- Closes the left side of a cabinet-mounted servo drive, over live parts.
- Datum: the drive's front left bottom corner; x right, y back, z up, mm. The drive is 183 high.
- Front shell ends at y 74; rear plate starts at y 173; the casting's edge is at x 33.4.
- M2.5 threads facing left: at x 2, (y, z) = (68, 9.5), (121.6, 9.5), (152, 176.5); and at x 4, (68, 173.5), under the shell's wall, whose screw must hold this part too.
- An earth tab fills y 0 to 6, z 0 to 15. The shell leaves the corner behind it open, up to x 25.
- A 40 × 40 × 10 fan stands loose in a pocket, centred at x 37.2, y 98, from z 3.25; it must not slide left.
- A screwdriver reaches the lower wall screw through y above 129, z below 12.
- Parts and cables inside reach to x 5.
- Warm air must escape; no finger may enter. 50,000 a year.

Live parts lie behind this wall, so it is moulded in PC-ABS V0 as a shallow tray, 33.2 mm deep with walls of about 2 mm. It stops 0.2 mm short of the shell, the casting's edge and the rear plate. Two slides form the roof and floor with their vents.

Its lower edge steps up at the back to leave the screwdriver's way open. At the front a narrow strip runs on below the shell and closes the corner behind the earth tab.

Three countersunk screws hold it. At the fourth post a tongue 10 mm wide reaches under the shell, so one screw clamps both. Two ribs on the inside end 0.1 mm from the fan's frame and keep it in its pocket without a screw.

Air passes slots 2.4 mm wide: thirteen in the roof, eight in the floor, and two rows of eleven in the side. They are long enough for the flow and far too narrow for a finger.

CAD program (CadQuery, mm):

```python
"""Side cover."""

import cadquery as cq

SUNK_HEAD = 5.6
SUNK_HOLE = 2.8
HEIGHT = 183
DEPTH = 177
SEAM = 74
WALL = 2
GAP = 0.2
EDGE_R = 0.6
ROOT_R = 1
TAB_W = 25
TAB_H = 15
TAB_T = 6
VENT_W = 2.4
VENT_PITCH = 6
PARTING = 33.4
BACK_T = 4
NICHE = (129, 12)  # long enough for a screwdriver to reach the lower cabinet screw at 12 degrees
FAN_S = 40
FAN_AT = (37.2, 98, 3.25)
SHARED_POST, COVER_POSTS = (68, 173.5), [(68, 9.5), (121.6, 9.5), (152, 176.5)]


def block(x0, x1, y0, y1, z0, z1):
    return cq.Workplane("XY").box(x1 - x0, y1 - y0, z1 - z0, centered=False).translate((x0, y0, z0))


def side_plane(x):
    """Seen from the right: sketch x is the drive's y, sketch y its z."""
    return cq.Workplane("YZ", origin=(x, 0, 0))


BACK_Y = DEPTH - BACK_T
TONGUE_X, TONGUE_Z = 2 * WALL, (SHARED_POST[1] - 5, SHARED_POST[1] + 5)

COVER_FROM, COVER_TO, COVER_RIM = SEAM + GAP, BACK_Y - GAP, PARTING - GAP
COVER_VENTS = [81 + k * VENT_PITCH for k in range(13)]


def cover_outline(inset, past):
    """The side cover seen from the side; the niche leaves room for the lower cabinet screw."""
    return [(TAB_T + 0.7 - past, inset), (NICHE[0] - inset, inset), (NICHE[0] - inset, NICHE[1] + inset), (COVER_TO + past, NICHE[1] + inset),
            (COVER_TO + past, HEIGHT - inset), (TAB_T + 0.7 - past, HEIGHT - inset)]


def cover_room():
    outline = cover_outline(WALL - 0.1, 3)
    mouth = cq.Sketch().polygon([*outline, outline[0]]).vertices().fillet(ROOT_R + 0.5).reset()
    return (
        side_plane(COVER_RIM)
        .placeSketch(mouth)
        .extrude(WALL - COVER_RIM, taper=0.6)
        .faces("<X")
        .edges()
        .fillet(ROOT_R)
    )


def cover_vents(z):
    return (
        cq.Workplane("XY", origin=(0, 0, z))
        .pushPoints([(18, y) for y in COVER_VENTS if z > 0 or y < NICHE[0] - 2 * WALL])
        .slot2D(22, VENT_W)
        .extrude(WALL + 0.4 if z == 0 else -WALL - 0.4)
    )


def make_side_cover():
    cover = (
        side_plane(0)
        .polyline(cover_outline(0, 0))
        .close()
        .extrude(COVER_RIM)
        .faces("<X")
        .edges("<Z or >Z")
        .fillet(EDGE_R)
        .cut(cover_room())
    )
    # ahead of the seam only a strip is left, which closes the shell's corner behind the earth tab
    cover = cover.cut(block(0, COVER_RIM, 0, COVER_FROM, TAB_H, HEIGHT))
    cover = cover.cut(block(TAB_W, COVER_RIM, 0, COVER_FROM, 0, HEIGHT))

    tongue = (
        block(WALL + 0.15, TONGUE_X, SHARED_POST[0] - 5, COVER_FROM + 1, *TONGUE_Z)  # tongue under the shell
        .union(block(1, TONGUE_X, COVER_FROM, COVER_FROM + 2, *TONGUE_Z))
        .cut(side_plane(0).center(*SHARED_POST).circle(1.4).extrude(TONGUE_X))
    )
    cover = cover.union(tongue)

    ribs = (  # ribs that keep the fan in its pocket
        side_plane(WALL)
        .pushPoints([(COVER_VENTS[k] + VENT_PITCH / 2, FAN_AT[2] + 3.5) for k in (0, 4)])
        .rect(1.5, 11)
        .extrude(FAN_AT[0] - FAN_S / 2 - 0.1 - WALL, taper=0.6)
    )
    cover = cover.union(ribs)

    side_vents = (
        side_plane(0)
        .pushPoints([(y, z) for y in COVER_VENTS[2:] for z in (40, 150)])
        .slot2D(22, VENT_W, 90)
        .extrude(WALL)
    )
    cover = cover.cut(side_vents).cut(cover_vents(0)).cut(cover_vents(HEIGHT))

    # seats of ISO 10642 M2.5 screws whose heads are flush
    return (
        cover.copyWorkplane(cq.Workplane("ZY"))
        .pushPoints([(z, y) for y, z in COVER_POSTS])
        .cskHole(SUNK_HOLE, SUNK_HEAD, 90, depth=WALL + 0.3)
    )


result = make_side_cover()
```
